- Right-hand top cover (seen from the rear) of a benchtop instrument, beside a sliding lid; 2,000 a year. Visible, wiped with ethanol.
- Datum: body middle x, rear face y, bench z (mm).
- Meets a front bezel at y 531: top z 185; side from x 236.5 at the top to 238.5 at z 155; 2.5 mm outer corner.
- Lid's flank runs at x 186. Its runner reaches under this cover to x 191.5, and a foam pad on it rubs at z 182 around x 189, pressing up with about 6 N when squeezed by 0.6 mm.
- A track's rib supports from below at z 181.9, from x 191.9 to 194.2.
- 3.5 mm screws from below; seats at z 172: (201.5,70.5/265.5/460.5) and (222,85.5/280.5/475.5).
- Rear panel: top edge z 163, out to x 232.5. Side panel's outer face: x 233.7.
- No screws may show.

This is a long shell with a visible top, hidden screw seats and a smooth lip for the lid, which injection moulding gives in one piece. ABS takes thread-forming screws and a good surface.

The wall is 3 mm, but for shallow recesses round the bosses. With the top at z 185 its underside falls at 182, just where the pad rubs. The lip runs to x 186.5, about 5.5 mm past the track's rib, but the rib bears it only when it is pressed down. Against the pad's upward push it is held by the screws, 195 mm apart. A plain top, taken as a strip 50 mm wide and 3 mm thick, built in at two screws (I = 112.5 mm⁴, ABS at 2,200 MPa), would resist midway with 192 × 2,200 × 112.5 / 195³ = 6.4 N per mm. The pad, squeezed by 0.6 mm, loses about 10 N per mm as the lip rises, so they would settle at 6 / (6.4 + 10) = 0.37 mm. That is too much for a visible edge beside the lid, and would leave the pad only 6 − 10 × 0.37 = 2.3 N. So a stiffening rib runs under the top along x 201.5, from the first boss to the last. It is 8 mm deep and 1.8 mm thick at its root, and narrows by 1 degree a side for release. That raises I to about 540 mm⁴, and the same sums then give 0.15 mm and 4.5 N. The rib ends at z 174, 2 mm above the screw seats.

Six bosses hang from the top to z 172. They are 7 mm across and cored 2.8 mm at the mouth, so they aren't solid lumps. Their walls of 2.1 to 2.3 mm still pass the usual 60% of the top's 3 mm, which is 1.8 mm, and under a plain top might leave faint sink marks on the visible face. The largest ball that fits inside the plastic at a boss's root would be 3.4 mm across, against 3.3 mm at a 1.8 mm wall. So each root stands in a ring-shaped recess 0.9 mm deep, which thins the top to 2.1 mm there. The ball is then 3.2 mm, or 3.3 mm where the stiffening rib crosses the ring.

The outer side leans nearly 4 degrees by its given shape, and I lean the rear wall 3 degrees, so both release from the mould. Inside corners are rounded 1.5 to 2 mm. The rear wall is cut away up to z 163.3 to clear the rear panel, and the front end stops 0.3 mm short of the bezel at z 155; it leans 0.6 degrees for release, so the gap grows to 0.6 mm at the top.

The outer corner is rounded 2.5 mm, like the bezel's. At 3.5 mm it would leave the bezel nearly 0.4 mm proud there. With the 2 mm rounding inside, the largest ball in this corner is about 4 mm across, more than at any boss, so faint sink marks may still show along this edge. The first mouldings must be checked for them.

CAD program (FreeCAD, mm):

```python
"""Narrow cover."""

import FreeCAD as App
import Part
from FreeCAD import Vector
from math import radians, tan

WIDTH, DEPTH, HEIGHT = 477, 567, 196
HALF = WIDTH / 2
SKIRT = 155
TOP = 185
SHOULDER = HALF - 2
NOSE_R = 25
NOSE_Z = TOP - NOSE_R
SEAM = DEPTH - (HEIGHT - NOSE_Z)  # where the nose begins
WALL, DRAFT, PLAY = 3, 1, 0.3
ROOT_R, COVE_R = WALL / 2, 2  # inside corners of the mouldings: between walls, and under the shoulders
SHUT_OFF = 0.5  # lean of the low steps on which cavity and core shut, 3 to 4 degrees
BOSS_D, PILOT_D, BOSS_Z = 7, 2.8, 172
RECESS_D, RECESS_H = 12, 0.9  # round the bosses' roots, against sink marks
RIB_T, RIB_H = 1.8, 8  # stiffens the lip against the lid's pad
SIDE_X = 233.7
SIDE_SCREW_X = 222
MID_Y = SEAM / 2
SIDE_YS = [MID_Y - 195, MID_Y, MID_Y + 195]
STAGGER = 15
WELL_X = 112.5
CHANNEL = 74
TRACK_SCREW = 89
PANEL_TOP = 163


def prism(points, direction):
    """Solid swept from a closed outline."""
    return Part.Face(Part.makePolygon(points + points[:1])).extrude(direction)


def prism_y(section, y, length):
    """Solid with an (x, z) section, from y towards the front."""
    return prism([Vector(x, y, z) for x, z in section], Vector(0, length, 0))


def end_cut(y, far_y, lean):
    """All between far_y and an end wall that stands at y on the skirt and leans to the front by an angle."""
    low, high = SKIRT - 5, TOP + 5
    slope = tan(radians(lean))
    outline = [(far_y, low), (y + (low - SKIRT) * slope, low), (y + (high - SKIRT) * slope, high), (far_y, high)]
    return prism([Vector(0, v, z) for v, z in outline], Vector(HALF + 10, 0, 0))


def bosses(points, length):
    """Solid screw bosses that stand on BOSS_Z and grow upwards."""
    return [Part.makeCone(BOSS_D / 2, BOSS_D / 2 + length / 100, length, Vector(x, y, BOSS_Z)) for x, y in points]


def pilots(points, length):
    return [Part.makeCone(PILOT_D / 2, PILOT_D / 2 - length / 110, length, Vector(x, y, BOSS_Z)) for x, y in points]


def recesses(points):
    """Shallow hollows in the underside of the top, in which the bosses stand."""
    return [Part.makeCone(RECESS_D / 2, RECESS_D / 2 - RECESS_H, RECESS_H, Vector(x, y, TOP - WALL)) for x, y in points]


def stiffener(x, y, length):
    """Rib under the top, narrowing downwards; it starts inside the top, to fill the recesses where it crosses them."""
    low, high = TOP - WALL - RIB_H, TOP - WALL / 2
    slope = tan(radians(DRAFT))
    tip, root = RIB_T / 2 - RIB_H * slope, RIB_T / 2 + WALL / 2 * slope
    return prism_y([(x + tip, low), (x + root, high), (x - root, high), (x - tip, low)], y, length)


def cover_body(inset):
    """Solid under a top cover, on to the channel and past the seam."""
    section = [(HALF - inset, SKIRT), (SHOULDER - inset, TOP - inset), (WELL_X, TOP - inset), (WELL_X, SKIRT)]
    body = prism_y(section, 1 + inset, SEAM + 50)
    shoulder = [e for e in body.Edges
                if e.Length > SEAM
                and abs(e.CenterOfMass.x - (SHOULDER - inset)) < 0.01
                and abs(e.CenterOfMass.z - (TOP - inset)) < 0.01]
    body = body.makeFillet(COVE_R if inset else 2.5, shoulder)  # outside, the bezel's radius
    body = body.cut(end_cut(1.5 + inset, 0, 3))
    if inset:
        front = [e for e in body.Edges
                 if e.CenterOfMass.y < 10
                 and e.CenterOfMass.z > SKIRT + 1
                 and abs(e.CenterOfMass.x - WELL_X) > 1]
        body = body.makeFillet(ROOT_R, front)
    return body


def rear_notch():
    """Where a cover's rear wall clears the rear panel."""
    return [(SIDE_X + PLAY + SHUT_OFF, SKIRT), (SIDE_X + PLAY, PANEL_TOP + PLAY), (WELL_X, PANEL_TOP + PLAY), (WELL_X, SKIRT)]


def cover_bosses():
    return [(SIDE_SCREW_X, y + STAGGER) for y in SIDE_YS] + [(WELL_X + TRACK_SCREW, y) for y in SIDE_YS]


edge = WELL_X + CHANNEL
channel = [(edge, TOP + 5), (edge - 0.5, SKIRT), (WELL_X, SKIRT), (WELL_X, TOP + 5)]

cover = cover_body(0).cut(cover_body(WALL))
cover = cover.cut(prism_y(channel, 0, SEAM + 60))
cover = cover.cut(prism_y(rear_notch(), 0, SEAM + 60))
cover = cover.cut(end_cut(SEAM - PLAY, SEAM + 60, -0.6))

spots = cover_bosses()
for recess in recesses(spots):
    cover = cover.cut(recess)
rib = stiffener(WELL_X + TRACK_SCREW, SIDE_YS[0], SIDE_YS[-1] - SIDE_YS[0])
cover = cover.multiFuse(bosses(spots, TOP - WALL - BOSS_Z + 1) + [rib]).removeSplitter()
for pilot in pilots(spots, TOP - WALL - BOSS_Z):
    cover = cover.cut(pilot)

result = cover.removeSplitter()
Part.show(result)
```
